This bracket hangs one shoulder drive of a delta robot under its base plate. Datum: the robot's centre, x outward, y along the shoulder axis toward the motor, z up. The axis lies at x 210, z 0.

- Plate: underside at z 90; M10 screws at x 142 and 278, y 58 and 106; 8 mm dowels at the same x, y 82.
- Reducer, from the motor's side: 110 pilot, 145 flange seated at y 57, eight M5 on 135, O-ring 1.5 thick.
- The arm sweeps up to y 24. A 6 mm zeroing pin comes through it at x 278, z 0.
- Cover: mouth at y 123.4, 3.5 wall, four radial M4 at y 131, 48 either side of the axis.
- Two heat bridges: M5 at y 122, x 210 ± 31, z ± 74.
- Leads with 20 mm plugs rise beside the motor to a tray at z 60, around x 90, y 105. A 6 mm foam pad, squeezed to 4, seals the bracket to the tray there.
- Torque 270 N m peak. IP54. 600 a year.

The piece joins a bored seat, a flat top and a cable duct, so it is cast: grey iron in sand, with the shoulder axis upright in the mould and a degree of draft. Only top, cover face, lugs, reducer seat and the duct's slot are milled, and the holes drilled.

The body runs from y 42 to 122, with a step on the inner side that comes forward to y 27, 3 mm clear of the arm. Behind the seat a 147 mm well clears the 145 flange and leaves about 5 mm of wall at the outer flank. A chamfer of 2.1 at the bore's mouth holds the O-ring.

The M10 rows stand 136 apart, so 270 N m puts 270 / 0.136 = 2 kN on the pair that pulls. The duct has 6 mm walls and a 40 × 24 slot in its roof, which passes the plugs ready wired. Four lugs reach into the cover and take its screws.

The part in CadQuery (millimetres):

```python
"""Drive bracket."""

import math
import cadquery as cq

SHOULDER_R = 210
PITCH = {3: 0.5, 4: 0.7, 5: 0.8, 6: 1, 8: 1.25, 10: 1.5, 12: 1.75}
TAP_DRILL = {3: 2.5, 4: 3.3, 5: 4.2, 6: 5, 8: 6.8, 10: 8.5, 12: 10.2}
CORD_CHAMFER = 2.1
ZERO_D = 6
ZERO_R = 68
ZERO_DEPTH = 10
PLATE_Z = 90
BRACKET_BOLTS = [(SHOULDER_R + x, y) for x in (-68, 68) for y in (58, 106)]
BRACKET_DOWELS = [(SHOULDER_R + x, 82) for x in (-68, 68)]
DOWEL_D = 8
FACE_Y, STEP_Y, BACK_Y, STEP_X, STEP_R = 42, 27, 122, -22, 5
FOOT_Z, FOOT_HALF, FOOT_SAG, HEAD_HALF = -82, 73, 6, 87
DRAFT, CAST_R = 1, 3
BORE_D, SEAT_Y, SPOT_D, WELL_D, WELL_Y = 110, 57, 146.6, 147, 59
DUCT_BACK, DUCT_WALL, DUCT_END_X = (104, 75), 6, 124  # back of the cable duct at its ridge and at the bracket
DUCT_SLOT, DUCT_SLOT_W = [(82, 105), (98, 105)], 24  # through duct, pad and tray; passes the leads with their plugs on
LUG_X, LUG_W, LUG_H, LUG_END, LUG_PLAY = 48, 18, 13, 138, 0.2  # the cover's seats
COVER_SCREW_Y = 131
COVER_WALL = 3.5
COVER_ROOT = (SHOULDER_R, (FOOT_HALF, FOOT_Z), (86, 78), FOOT_SAG, 9, 5)
COLLAR_TAPER = 0.4
BULGE_ROOT = ((42, -46), (24, 5), (42, 56))
BULGE_X = 150
BULGE_FALL = 7
BULGE_R = 5
BRIDGE_SCREW = (31, 74)
GEAR_CIRCLE = 135


def tan(degrees):
    return math.tan(math.radians(degrees))


def polar(radius, degrees):
    return radius * math.cos(math.radians(degrees)), radius * math.sin(math.radians(degrees))


def circle_of(diameter, count, start=0):
    return [polar(diameter / 2, start + 360 * k / count) for k in range(count)]


def across(y):
    """The plane of x and z at y."""
    return cq.Workplane("XZ", origin=(0, y, 0))


def facing(at, way):
    return cq.Plane(at, normal=way).location


def half_space(at, way):
    """All that lies ahead of a plane."""
    return cq.Workplane(cq.Plane(at, normal=way)).rect(1000, 1000).extrude(1000)


def lofted(y0, start, y1, end):
    """A ruled solid between two sketches across y."""
    return across(y0).placeSketch(start, end.moved(cq.Location((0, 0, y0 - y1)))).loft(ruled=True)


def turned(points):
    return cq.Workplane("XZ").polyline(points).close().revolve(360, (0, 0, 0), (0, 1, 0)).val()


def drilled(d, depth):
    """A hole that ends in the drill's point."""
    return turned([(0, 0), (d / 2, 0), (d / 2, -depth), (0, -depth - d / 2 / tan(70))])


def drill_depth(size, depth):
    return depth + 3 * PITCH[size]


def tapped(size, depth):
    drill, end = TAP_DRILL[size], drill_depth(size, depth)
    return turned([
        (0, 0), (size / 2, 0), (size / 2, -depth),
        (drill / 2, -depth), (drill / 2, -end), (0, -end - drill / 2 / tan(70)),
    ])


def holes(tool, places):
    return cq.Workplane().newObject([tool.moved(place) for place in places])


def arch(half, z, rise):
    """Radius and centre height of an arch; a floor has a negative rise and radius."""
    radius = (half**2 + rise**2) / (2 * rise)
    return radius, z + rise - radius


def cover_arches():
    """The cover's roof and floor."""
    _, low, high, sag, crown, _ = COVER_ROOT
    return [arch(*high, crown), arch(*low, -sag)]


def inset_corners(points, inset):
    """The corners of a counterclockwise polygon with its sides moved inward."""
    corners = [cq.Vector(*p) for p in points]
    count = len(corners)
    sides = [(corners[(k + 1) % count] - corners[k]).normalized() for k in range(count)]
    normals = [cq.Vector(-side.y, side.x) for side in sides]
    return [
        corners[k] + (normals[k - 1] + normals[k]) * (inset / (1 + normals[k - 1].dot(normals[k])))
        for k in range(count)
    ]


def bulge(edges, inset=0):
    low, ridge, high = edges
    corners = inset_corners([(BULGE_X, low[1] - BULGE_FALL), (BULGE_X, high[1]), high, ridge, low], inset)
    radius = BULGE_R if inset >= DUCT_WALL else max(BULGE_R - inset, 1.5)
    return cq.Sketch().polygon([*corners, corners[0]]).vertices("not >X").fillet(radius)


def cover_screws():
    """Each screw's place on the collar, square to the roof or the floor."""
    places = []
    for radius, centre_z in cover_arches():
        for side in (-1, 1):
            way = cq.Vector(side * LUG_X / abs(radius), 0, math.copysign(math.sqrt(1 - (LUG_X / radius) ** 2), radius))
            places.append(facing(cq.Vector(SHOULDER_R, COVER_SCREW_Y, centre_z) + way * (abs(radius) - COLLAR_TAPER), way))
    return places


def bracket_section(inset=0, stock=0):
    """The bracket seen along its axis; stock is what the section has more on top."""
    lean = (HEAD_HALF - FOOT_HALF) / (PLATE_Z - FOOT_Z)
    slant = math.hypot(1, lean)
    floor_r, floor_z = arch(FOOT_HALF, FOOT_Z, -FOOT_SAG)

    # centre of the rounding between flank and floor, the same for every inset
    corner_r = COVER_ROOT[5]
    reach = abs(floor_r) - corner_r
    flank_x = FOOT_HALF + lean * (floor_z - FOOT_Z) - corner_r * slant
    drop = (-flank_x * lean - math.sqrt((slant * reach) ** 2 - flank_x**2)) / slant**2
    centre = cq.Vector(flank_x + lean * drop, floor_z + drop)

    radius = corner_r - inset
    to_flank = cq.Vector(1 / slant, -lean / slant)
    to_floor = cq.Vector(centre.x / reach, drop / reach)
    flank = centre + to_flank * radius
    corner = centre + (to_flank + to_floor).normalized() * radius
    floor = centre + to_floor * radius
    top_z = PLATE_Z + stock - inset
    top_x = FOOT_HALF + lean * (top_z - FOOT_Z) - inset * slant

    profile = (
        cq.Workplane("XY", origin=(SHOULDER_R, 0, 0))
        .moveTo(-floor.x, floor.y)
        .threePointArc((0, FOOT_Z - FOOT_SAG + inset), (floor.x, floor.y))
        .threePointArc((corner.x, corner.y), (flank.x, flank.y))
        .lineTo(top_x, top_z)
        .lineTo(-top_x, top_z)
        .lineTo(-flank.x, flank.y)
        .threePointArc((-corner.x, corner.y), (-floor.x, floor.y))
        .close()
    )
    return cq.Sketch().face(profile.val())


def lugs():
    places = [place.toTuple()[0] for place in cover_screws()]
    blocks = (
        across(BACK_Y)
        .pushPoints([(x, z) for x, _, z in places])
        .rect(LUG_W, 2 * (LUG_H + COVER_WALL))
        .extrude(BACK_Y - LUG_END)
    )
    for radius, centre_z in cover_arches():
        seat = (
            across(BACK_Y)
            .center(SHOULDER_R, centre_z)
            .circle(abs(radius) - COVER_WALL - LUG_PLAY - COLLAR_TAPER)
            .extrude(BACK_Y - LUG_END)
        )
        blocks = blocks.intersect(seat)
    return blocks.edges("|Y").fillet(2)


def duct(inset, end):
    """The cable duct, or with an inset the room in it."""
    reach = end - DUCT_BACK[1] + 5
    back = cq.Vector(DUCT_BACK[0] - DUCT_BACK[1], SHOULDER_R - 80 - BULGE_ROOT[1][0], 0).normalized()
    part = lofted(
        end, bulge(BULGE_ROOT, inset),
        end - reach, bulge(BULGE_ROOT, inset + reach * tan(2 * DRAFT if inset else DRAFT)),
    ).intersect(half_space(cq.Vector(BULGE_ROOT[1][0], DUCT_BACK[0], 0) + back * inset, back))
    if inset:
        part = part.intersect(half_space((DUCT_END_X, 0, 0), (-1, tan(2 * DRAFT), 0)))
        # the wall towards the bracket and the sloping floor
        part = part.faces(">X or <Y").edges().filter(lambda e: e.Center().y < end - 1).fillet(CAST_R)
    return part


def bracket_body():
    """The bracket's outside."""
    step = (
        lofted(
            FACE_Y + 1, bracket_section(tan(DRAFT) * (BACK_Y - FACE_Y) + 0.5, 10),
            STEP_Y, bracket_section(tan(DRAFT) * (BACK_Y - STEP_Y) + 0.5, 10),
        )
        .intersect(half_space((SHOULDER_R + STEP_X, STEP_Y, 0), (-1, tan(5), 0)))
        .faces("<Y").edges(">X").fillet(STEP_R)
    )
    # the duct is rounded into the bracket's flank
    return (
        lofted(BACK_Y, bracket_section(0, 10), FACE_Y, bracket_section(tan(DRAFT) * (BACK_Y - FACE_Y), 10))
        .union(step)
        .intersect(half_space((0, STEP_Y, PLATE_Z), (0, 0, -1)))
        .union(duct(0, BACK_Y))
        .edges(cq.selectors.BoxSelector((120, 70, -60), (140, BACK_Y - 1, 60)))
        .fillet(CAST_R)
        .union(lugs())
    )


GEAR_SCREWS = circle_of(GEAR_CIRCLE, 8, 22.5)
BOLT_DEPTH, DOWEL_DEPTH, LUG_TAP_DEPTH, GEAR_TAP_DEPTH, BRIDGE_TAP_DEPTH = 23, 12, 8, 9.5, 12
ROOF, FLOOR = 1, -1


def bridge_screws(*sides):
    """On the bracket's back."""
    return [facing((SHOULDER_R + s * BRIDGE_SCREW[0], BACK_Y, side * BRIDGE_SCREW[1]), (0, 1, 0)) for side in sides for s in (-1, 1)]


DUCT_TOP, BRACKET_ZERO = BULGE_ROOT[2][1], (SHOULDER_R + ZERO_R, FACE_Y, 0)

# bore, gear seat and drafted well
well = (
    cq.Workplane("XY", origin=(SHOULDER_R, 0, 0))
    .polyline([
        (0, STEP_Y),
        (BORE_D / 2, STEP_Y),
        (BORE_D / 2, SEAT_Y - CORD_CHAMFER),
        (BORE_D / 2 + CORD_CHAMFER, SEAT_Y),
        (SPOT_D / 2, SEAT_Y),
        (SPOT_D / 2, WELL_Y),
        (WELL_D / 2, WELL_Y),
        (WELL_D / 2 + tan(DRAFT) * (BACK_Y - WELL_Y), BACK_Y),
        (0, BACK_Y),
    ])
    .close()
    .revolve(360, (0, 0, 0), (0, 1, 0))
)

(slot_x0, slot_y), (slot_x1, _) = DUCT_SLOT
slot = (
    cq.Workplane("XY", origin=((slot_x0 + slot_x1) / 2, slot_y, DUCT_TOP))
    .slot2D(slot_x1 - slot_x0 + DUCT_SLOT_W, DUCT_SLOT_W)
    .extrude(-2 * DUCT_WALL)
)

bracket = (
    bracket_body()
    .cut(duct(DUCT_WALL, BACK_Y))
    .cut(well)
    .cut(holes(tapped(5, GEAR_TAP_DEPTH), [facing((SHOULDER_R + x, SEAT_Y, z), (0, 1, 0)) for x, z in GEAR_SCREWS]))
    .cut(holes(tapped(10, BOLT_DEPTH), [cq.Location((x, y, PLATE_Z)) for x, y in BRACKET_BOLTS]))
    .cut(holes(drilled(DOWEL_D, DOWEL_DEPTH), [cq.Location((x, y, PLATE_Z)) for x, y in BRACKET_DOWELS]))
    .cut(slot)
    .cut(holes(drilled(ZERO_D, ZERO_DEPTH), [facing(BRACKET_ZERO, (0, -1, 0))]))
    .cut(holes(tapped(4, LUG_TAP_DEPTH), [p * cq.Location((0, 0, -COVER_WALL)) for p in cover_screws()]))
    .cut(holes(tapped(5, BRIDGE_TAP_DEPTH), bridge_screws(ROOF, FLOOR)))
)

result = bracket
```
